- Steering fin of an underwater vehicle that cruises at 1.5 m/s; it turns as a whole, 25 degrees each way. 40 a year.
- Datum: the shaft's axis where it leaves its seal block, z outward, x forward.
- Shaft: 12 mm round to z = 14, 11 mm from z = 16, ending at z = 52. From z = 18 it is an 8.9 mm square. An M3 thread crosses it at z = 36.
- The hull's skin passes at z = 4 and falls away aft at 15 degrees. The fin must not touch it.
- A second pair of fins at right angles turns on an axis 32 mm further aft; the inner rear corners must not meet.
- Tip no further out than z = 110.
- One servo turns two of these fins with 1.1 N m lasting, 3.2 N m at peak.
- The fin stands 1 degree off the shaft's square, to counter propeller torque.
- Sea water, knocks on deck.

A twisted socket inside a tapered foil is awkward to mill and too few are needed for a mould, so the fin is sintered in PA12 and painted. Nylon weighs about as much as water and hardly upsets the trim.

The section is NACA 0014. The trailing edge is straight, 107 mm behind the shaft, and the leading edge sweeps back, from a chord of about 140 mm at the root to 88 mm at the tip, z = 95.5. That gives roughly 0.012 m². Stalled at 1.5 m/s each fin carries 14 N, 50 mm behind the shaft: 1.4 N m for two, more than the servo can hold for long but under half its peak.

At 14 % thickness the foil leaves about 3 mm of nylon on each side of the shaft, and about 2 mm at the socket's front corners near its end. The square socket carries the torque, and one M3 screw stops the fin sliding off.

The root is cut parallel to the hull with a 2 mm gap, and its rear corner is cropped to clear the other pair.

The model, in CadQuery:

```python
"""Rudder fin."""

import math
import cadquery as cq

HULL_D = 200
HULL_R = HULL_D / 2
X_TAIL = 480
TAIL_ARC, TAIL_ANGLE = 1000, 15
X_RUDDER = 212
RUDDER_SEAT = 59.5
FIN_THICKNESS, FIN_GAP, FIN_HEEL = 0.14, 2, 42  # NACA 0014; root gap; the heels clear each other
RUDDER_ROWS = [(30, 37, -107), (75, 31, -107), (118, 14, -107), (155, -19, -107)]  # span, leading edge, trailing edge
FIN_SET = 1  # every fin is set off so many degrees, and so rolls the hull against the propeller's torque at any speed
FIN_SHAFT_D, FIN_SHAFT_OUT, FIN_FLAT_L, FIN_SCREW_AT = 12, 52, 34, 36  # the shaft, from the seal block's outer face; 100 N on the fin's tip makes about 70 MPa where its square begins
FIN_SQUARE = 9
FIN_SCREW_SEAT, SQUARE_PLAY = 7.2, 0.08
FIN_FLAT = (FIN_SQUARE - SQUARE_PLAY) / 2
CLEARANCE = {3: 3.4, 4: 4.5, 5: 5.5, 6: 6.6}  # ISO 273


def sin(a):
    return math.sin(math.radians(a))


def cos(a):
    return math.cos(math.radians(a))


def taper(run, arc, angle):
    """Radius at a run from the parallel body: an arc that goes over into a cone."""
    on_arc = min(run, arc * sin(angle))
    return HULL_R - arc + math.sqrt(arc**2 - on_arc**2) - (run - on_arc) * sin(angle) / cos(angle)


def tail_r(x):
    return taper(X_TAIL - x, TAIL_ARC, TAIL_ANGLE)


def foil(plane, lead, trail, thickness, edge=1.2):
    """NACA four-digit section with a blunt trailing edge; it points toward the plane's +x."""
    side = []
    for u in (0.015, 0.06, 0.15, 0.3, 0.5, 0.75, 1):
        half = 5 * thickness * (0.2969 * math.sqrt(u) - 0.126 * u - 0.3516 * u**2 + 0.2843 * u**3 - 0.1036 * u**4)
        side.append((lead + (trail - lead) * u, half + u * edge / 2))
    points = [*reversed(side), (lead, 0), *[(x, -y) for x, y in side]]
    return cq.Workplane(plane).spline(points).close().val()


x = X_RUDDER
seat = RUDDER_SEAT

sections = [
    foil(
        cq.Plane((0, 0, span - seat), (cos(FIN_SET), -sin(FIN_SET), 0), (0, 0, 1)),
        lead,
        trail,
        FIN_THICKNESS * (lead - trail),
    )
    for span, lead, trail in RUDDER_ROWS
]
blade = cq.Workplane(obj=cq.Solid.makeLoft(sections))

# the root follows the hull's tail, and the heel is cut level
root = cq.Plane(
    (0, 0, tail_r(x) + FIN_GAP - seat),
    (cos(TAIL_ANGLE), 0, sin(TAIL_ANGLE)),
    (-sin(TAIL_ANGLE), 0, cos(TAIL_ANGLE)),
)
blade = blade.intersect(cq.Workplane(root).rect(400, 400).extrude(200))
blade = blade.intersect(cq.Workplane("XY", origin=(0, 0, FIN_HEEL - seat)).rect(400, 400).extrude(200))

# socket for the shaft and its square
around_square = (
    cq.Workplane("XY", origin=(0, 0, FIN_SHAFT_OUT - FIN_FLAT_L + 0.5))
    .rect(2 * FIN_SHAFT_D, 2 * FIN_SHAFT_D)
    .rect(2 * (FIN_FLAT + 0.12), 2 * (FIN_FLAT + 0.12))
    .extrude(FIN_FLAT_L)
)
socket = cq.Workplane("XY").circle(FIN_SHAFT_D / 2 + 0.1).extrude(FIN_SHAFT_OUT + 0.5).cut(around_square)
blade = blade.cut(socket)

# spot face and countersunk hole for an ISO 10642 screw
fin_screw = cq.Workplane("XZ", origin=(0, -FIN_SCREW_SEAT, FIN_SCREW_AT))
blade = blade.cut(fin_screw.circle(8 / 2).extrude(10))
blade = blade.copyWorkplane(fin_screw).cskHole(CLEARANCE[3], 2.24 * 3, 90, depth=FIN_SCREW_SEAT)

result = blade
```
